- Closes one side of a drone's electronics bay while letting warm air out.
- Datum: middle of the cover's inner face, x along it, y up, z outward.
- Body plates, 1.5 mm thick, lie at y = ±28. Each has 3.4 mm holes at x = ±42, z = -4, for 2.9 × 9.5 mm tapping screws.
- At each end stands a metal block whose flank runs at 45°. It crosses the inner face at x = ±90.5 and closes in toward the inside.
- Posts 7 mm across stand inside at x = ±18, z = -12.
- The cover must slide out sideways with both plates in place.
- IP43: no 1 mm wire may enter, nor spray up to 60° from the vertical.
- Loads: handling and rotor wash only.
- 120 are needed a year.

Air must leave where a 1 mm wire and slanting spray may not enter. That calls for many narrow, sloping slits, which nylon powder printing makes without a tool. PA12 also takes tapping screws directly.

Two fields of eight slits, each 50 × 0.9 mm, give 720 mm² of opening. They fall outward at 40°. The 1.6 mm wall is thickened to 4.1 mm there, so each slit climbs 3.4 mm on its way in and no level line passes through. But a slit that prints 0.3 mm too wide measures 1.2 mm and lets the wire in. A 1 mm wire must therefore be tried in every slit, and a cover that it enters must not be fitted.

The wall is 180 mm long, just short of the blocks, and 55.6 mm high, so that it slides between the plates. Four 8 mm square bosses take the screws in 2.3 mm pilot holes, 11 mm deep. Powder printing holds only about ±0.3 mm, so bosses that reached the full 56 mm could come out at 56.3 mm and jam. Each boss therefore ends 0.2 mm short of its plate, which gives 55.6 mm over the bosses and 55.9 mm at worst. Stiffening rims run along top and bottom. They are 12 mm shorter than the wall, because the flanks close in behind it.

The model, in build123d:

```python
"""Side cover."""

from build123d import *

BODY_H = 56  # between the plates
COVER_L = 180
COVER_T = 1.6
COVER_SCREW_X, COVER_BOSS, COVER_BOSS_H = 42, 8, 11  # bosses for two screws through each plate
TAPPING_PILOT = 2.3
LOUVRE_X, LOUVRE_L, LOUVRES, LOUVRE_PITCH, LOUVRE_SLIT = 45, 50, 8, 3.5, 0.9
TOP = (Align.CENTER, Align.CENTER, Align.MAX)


def sink(d, depth, lead=0.0):
    """A hole down from the current locations, with a lead-in."""
    Cylinder(d / 2, depth, align=TOP, mode=Mode.SUBTRACT)
    if lead:
        Cone(d / 2, d / 2 + lead, lead, align=TOP, mode=Mode.SUBTRACT)


def facing(origin, normal):
    return Plane(origin, z_dir=normal).location


def cover_blank():
    """A side wall, outside toward +z, with a stiffening rim and four bosses behind. It slides out sideways between the plates."""
    height = BODY_H - 0.4  # of wall and bosses, with play between the plates
    with BuildPart() as cover:
        with BuildSketch():
            Rectangle(COVER_L, height)
        extrude(amount=COVER_T)
        with BuildSketch():
            with Locations((0, (height - COVER_T) / 2), (0, (COVER_T - height) / 2)):
                Rectangle(COVER_L - 12, COVER_T)
        extrude(amount=-4)
        with Locations(*[facing((x, side * height / 2, -COVER_BOSS / 2), (0, side, 0)) for x in (COVER_SCREW_X, -COVER_SCREW_X) for side in (1, -1)]):
            Box(COVER_BOSS, COVER_BOSS, COVER_BOSS_H, align=TOP)
            sink(TAPPING_PILOT, COVER_BOSS_H)
    return cover.part


with BuildPart() as cover:
    add(cover_blank())
    with Locations((LOUVRE_X, 0), (-LOUVRE_X, 0)):
        Box(LOUVRE_L + 6, LOUVRES * LOUVRE_PITCH + 4, 2.5, align=TOP)
        with GridLocations(0, LOUVRE_PITCH, 1, LOUVRES):  # slits that slope down and out
            Box(LOUVRE_L, LOUVRE_SLIT, 10, rotation=(40, 0, 0), mode=Mode.SUBTRACT)

result = cover.part
```
